- Holds the plain bearing at the front end of a small crankshaft, in a post of a welded frame.
- Datum: the post's rear face, which looks toward the crank. The post is square steel tube, 20 mm outside with a 1.5 mm wall, and the shaft's axis crosses it squarely through the middle.
- The bearing is a pressed-in bush, 12 mm outside and 12 long, with a 15 mm flange 1.5 mm thick. It enters from the crank's side.
- The shaft is 9.9 mm thick and ends 30 mm in front of the datum. Its end should be framed, not left bare.
- A nut on the crank sweeps past 8 mm behind the datum.
- Radial load: 22 N running, up to 480 N for a moment in a jam.
- One needed.

A 1.5 mm tube wall is no seat for a bush, so a turned sleeve goes right through the post and is welded to it. I choose S235, because it welds without trouble.

The outside is 15 mm, equal to the bush's flange, and the bore is 12, which leaves a wall of 1.5. It is 31 mm long. It stands 2 mm out behind the post, enough for a fillet, and the bush's flange then still clears the nut by 8 − 2 − 1.5 = 4.5 mm. In front it stands out 9 mm and surrounds the shaft up to its last millimetre.

Welding shrinks and tilts a thin sleeve, so the bore is reamed to size only afterwards. A reamer follows the hole and leaves the tilt, so a bar through the bore holds the sleeve square to the post while it is welded. Both ends have chamfers of 0.3 mm, which also lead the bush in. The bush fills only the rear 12 mm, and beyond it the shaft runs clear by about 1 mm all round.

CAD program (build123d, mm):

```python
"""Bearing tube. z = 0 is its rear end, 2 mm behind the post's rear face, and +Z points to the front."""

from build123d import *

SHAFT_D = 10
BEARING_D = 15
BEARING_L = 31
JOURNAL_BUSH = (SHAFT_D, 12, 12, BEARING_D, 1.5)


def outline(*corners):
    with BuildSketch() as shape:
        with BuildLine():
            Polyline(*corners, close=True)
        make_face()
    return shape.sketch


def turned(*corners):
    """A solid of revolution about Z through (radius, z) corners."""
    with BuildPart() as solid:
        revolve(Plane.XZ * outline(*corners), Axis.Z)
    return solid.part


def sleeve_profile(outside, bore, length, lead=0.3):
    r, big = bore / 2, outside / 2
    return [(r, lead), (r, length - lead), (r + lead, length), (big - lead, length), (big, length - lead), (big, lead), (big - lead, 0), (r + lead, 0)]


BEARING_TUBE = sleeve_profile(BEARING_D, JOURNAL_BUSH[1], BEARING_L)

result = turned(*BEARING_TUBE)
```
